One plate design closes both ends of a battery tray: 32,000 a year.

Datum: tray underside, tray centreline; outward means away from the batteries. The tray is 91.4 mm wide inside, its floor's top is at 0.8 mm, its walls end at 80 mm. Outward, 12 mm of tray is free for joining. The lid's lining lies at 111.8 mm.

Interfaces:
- lid screws, M3, from outside: ±28 mm, height 105.5 mm;
- grommet: 24 mm wide, from 102.3 mm up, open at the top;
- fuse holder, rear only, M3 from outside: on the centreline at 36.5 and 57.5 mm;
- handle, front only: welded flat, 70 mm wide, from 34 to 64 mm;
- earth tab of the tray, front only: foot 10 x 10 mm, welded flat, its middle 30 mm left of the centreline seen from outside, at 90 mm.

Eight blocks, 16 kg, press on the plate through foam when the tray stops from 0.5 m/s. The fuse holder then has 2.3 mm before it touches a wall.

The plate must resist the blocks' 2 J without bowing 2.3 mm. A flat sheet welded only at its rim could not be fixed well to the thin tray, so both sides are folded outward 12 mm for spot welds to the walls. Two feet, 28 mm wide, are welded to the floor. I estimate 1.3 to 1.5 mm of bow, to be tested.

Material is 1.2 mm DC01 steel. The top ends at 111.4 mm, 0.4 mm below the lid's lining, with a 24 mm notch for the grommet.

M3 threads need more than 1.2 mm, so four collars add 1 mm toward the batteries; the foam gives way to the lower two. Every plate has the fuse holder's threads, although only the rear one uses them; a single progressive die then serves both ends. The plate is powder coated with the tray. The threads in use and the earth tab's blade are masked: powder would jam an M3 thread, and the lid is earthed through its screws.

CAD program (CadQuery, mm):

```python
"""End plate, laid flat: x from the tray's centreline, y the height from its underside, z outward from the plate's inner face."""

import math

import cadquery as cq

COLLAR_H = 1  # tapped M3 collars
BLOCK_H = 101
HEADROOM = 9.5
TRAY_T = 0.8
TRAY_W = 93
LINER_T = 0.5
END_T, END_RIM, END_FOOT_W, END_FOOT_X = 1.2, 12, 28, 26
DECK = TRAY_T + LINER_T + BLOCK_H  # top of the blocks
LID_TAB_X = 28
LID_SCREW_Z = 105.5
GROMMET_W = 24
HOLDER_Z = 47
HOLDER_PITCH = 21
SIDES = (-1, 1)

LID_SCREWS = [(s * LID_TAB_X, LID_SCREW_Z) for s in SIDES]
HOLDER_SCREWS = [(0, HOLDER_Z + s * HOLDER_PITCH / 2) for s in SIDES]


def flange(t, reach, leg, length, middle=0, turn=0):
    """A bend of inner radius t and its leg, with the outer face at x = reach, turned about z."""
    x, z = reach - 2 * t, 2 * t  # centre of the bend
    d = t * math.sqrt(0.5)
    return (
        cq.Workplane("XZ", origin=(0, middle, 0))
        .moveTo(x, 0)
        .threePointArc((x + 2 * d, z - 2 * d), (reach, z))
        .lineTo(reach, leg)
        .lineTo(reach - t, leg)
        .lineTo(reach - t, z)
        .threePointArc((x + d, z - d), (x, t))
        .close()
        .extrude(length / 2, both=True)
        .rotate((0, 0, 0), (0, 0, 1), turn)
    )


def cylinders(spots, diameter, t):
    return (
        cq.Workplane("XY", origin=(0, 0, -COLLAR_H))
        .pushPoints(spots)
        .circle(diameter / 2)
        .extrude(t + COLLAR_H)
    )


width, low, top = TRAY_W - 2 * TRAY_T, TRAY_T + 2 * END_T, DECK + HEADROOM - 0.4
plate = (
    cq.Workplane("XY", origin=(0, low, 0))
    .box(width - 4 * END_T, top - low, END_T, centered=(True, False, False))
)
# notch for the grommet
notch = (
    cq.Workplane("XY", origin=(0, DECK, 0))
    .box(GROMMET_W, HEADROOM, END_T, centered=(True, False, False))
)
part = plate.cut(notch)
for s in SIDES:
    part = part.union(flange(END_T, width / 2, END_RIM, top - 10, s * top / 2, 90 - 90 * s))
    part = part.union(flange(END_T, -TRAY_T, END_RIM, END_FOOT_W, s * END_FOOT_X, -90))

screws = LID_SCREWS + HOLDER_SCREWS
part = part.union(cylinders(screws, 3 + END_T, END_T)).cut(cylinders(screws, 3, END_T))

result = part
```
